- Carries a voice coil and lifts a turning tube by 12 mm; 300 a year. Peak thrust 3 N, low mass.
- Datum: front face; angles from the roller.
- Runs in a 12 mm polymer bore, which is open from -43 to 95 degrees for the roller and the scale.
- Winding: 9.84 x 11.6 x 14.8 mm, from 0.5 mm.
- A fixed magnet stack, 8.6 mm across, enters the front by up to 17 mm.
- A spring, 3.9 mm outside, pushes rearwards on it with 0.8 N, round the 3 mm tube.
- Two bearings, 6 mm outside and 5.2 long together, from 23 mm; behind them a cap with M7 x 0.5 thread and a 5.97 mm nose.
- Guide roller: 3 x 9 x 2.5 mm on an M3 screw, at 20 mm; its inner face 5.4 mm from the axis.
- Scale: 0.2 x 3 x 18 mm, from 15.5 mm at 75 degrees, its face 5.5 mm from the axis.
- Coil leads run rearwards at -145 degrees.

Most of this piece is set by what has to pass through it or over it. The front is a thin cup that carries the winding: 9.8 mm outside and 9.1 inside, so its wall is only 0.35 mm. It clears the magnets by 0.25 mm and is 17.6 mm deep for their 17. Such a wall, and the fine M7 thread, are why I choose 7075-T6.

The body behind is 11.94 mm, with 0.06 mm of play in the liner over 18.3 mm of length. A 4.1 mm recess at the bottom of the cup keeps the spring centred, and a 3.4 mm hole lets the tube through. The bearing seat is cut in the same chucking as the outside, so the tube runs true.

Three cuts are milled. A flat with a 0.4 mm boss takes the roller's inner ring, so the outer ring turns free. A groove 3.1 mm wide, its floor at 5.3 mm, sets the scale's height. A 2 mm groove takes the leads, so nothing stands out in the liner.

The part in CadQuery (millimetres):

```python
"""Slider."""

import math
import cadquery as cq

EDGE, LEAD = 0.2, 0.3  # broken edge, lead-in
FINE = 0.5
TUBE_CLEAR = 3.4
GUIDE_BORE = 4.1
SLIDER_L, SLIDER_PLAY = 33.6, 0.06
COIL_D, COIL_L, BOBBIN_D, BOBBIN_RIM, BOBBIN_BORE, BOBBIN_DEPTH = 11.6, 14.8, 9.8, 0.5, 9.1, 17.6
SPRING_SEAT_Z = BOBBIN_DEPTH + 0.4  # a pilot for the spring's end
SLIDER_FLAT, ROLLER_Z, ROLLER_FLAT_END = 5, 20, 25
ROLLER_ANGLE = 35  # how far the whole slider is turned when mounted; in this program the roller lies at 0
SCALE_ANGLE = 75
SCALE_SEAT = 5.3
SCALE_GROOVE = 3.1
WIRE_ANGLE, WIRE_GROOVE = ROLLER_ANGLE - 180, 2  # the coil's leads are potted in this groove
SWIVEL_BEARING = (2.5, 3.7, 4.9, 6, 2.6)  # 682XZZ
SWIVEL_Z, SWIVEL_RELIEF, COLLAR_L = 23, 5, 0.6  # a steel collar spreads the inner rings' load on the tube's shoulder
COLLAR_Z = SWIVEL_Z - COLLAR_L
SWIVEL_NUT_Z = SWIVEL_Z + 2 * SWIVEL_BEARING[4]
CAP_THREAD = 7
CAP_PILOT = 1  # how far the cap's nose enters the bearing seat
CAP_TAP_Z = SWIVEL_NUT_Z + CAP_PILOT + 1.5 * FINE  # where the slider's thread ends
ROLLER_BOSS_D, ROLLER_BOSS_H = 4.8, 0.4  # carries the inner ring
LINER_BORE = 12


def polar(r, angle):
    return r * math.cos(math.radians(angle)), r * math.sin(math.radians(angle))


def radial(r, z, angle=0):
    """A plane at radius r whose normal points away from the axis; its x runs along the axis."""
    return cq.Plane(origin=(*polar(r, angle), z), xDir=(0, 0, 1), normal=(*polar(1, angle), 0))


d, body, seat = LINER_BORE - SLIDER_PLAY, BOBBIN_RIM + COIL_L, SWIVEL_BEARING[3]
core, bore_end, relief = CAP_THREAD - FINE, SWIVEL_NUT_Z + CAP_PILOT, COLLAR_Z - LEAD

# corners (diameter, z) of the turned piece
corners = [
    (BOBBIN_BORE, 0), (COIL_D - 2 * EDGE, 0), (COIL_D, EDGE), (COIL_D, BOBBIN_RIM),
    (BOBBIN_D, BOBBIN_RIM), (BOBBIN_D, body), (d, body),
    (d, SLIDER_L - 0.4), (d - 2 * 0.4, SLIDER_L), (CAP_THREAD, SLIDER_L),
    (CAP_THREAD, CAP_TAP_Z), (core, CAP_TAP_Z), (core, bore_end),
    (seat, bore_end), (seat, SWIVEL_Z), (SWIVEL_RELIEF, SWIVEL_Z), (SWIVEL_RELIEF, relief),
    (TUBE_CLEAR, relief), (TUBE_CLEAR, SPRING_SEAT_Z), (GUIDE_BORE, SPRING_SEAT_Z),
    (GUIDE_BORE, BOBBIN_DEPTH), (BOBBIN_BORE, BOBBIN_DEPTH),
]
slider = (
    cq.Workplane("XZ")
    .polyline([(diameter / 2, z) for diameter, z in corners])
    .close()
    .revolve(360, (0, 0, 0), (0, 1, 0))
)

for angle, floor, end, width in (
    (0, SLIDER_FLAT, ROLLER_FLAT_END, d),
    (SCALE_ANGLE, SCALE_SEAT, SLIDER_L, SCALE_GROOVE),
    (WIRE_ANGLE, SLIDER_FLAT, SLIDER_L, WIRE_GROOVE),
):
    slider = slider.cut(
        cq.Workplane(radial(floor, (body + end) / 2, angle))
        .box(end - body, width, d, centered=(True, True, False))
    )

# the roller's boss, bored through to the slider's axis
slider = slider.union(
    cq.Workplane(radial(SLIDER_FLAT, ROLLER_Z)).circle(ROLLER_BOSS_D / 2).extrude(ROLLER_BOSS_H)
)
slider = slider.cut(
    cq.Workplane(radial(0, ROLLER_Z)).circle(3 / 2).extrude(SLIDER_FLAT + ROLLER_BOSS_H)
)

result = slider
```
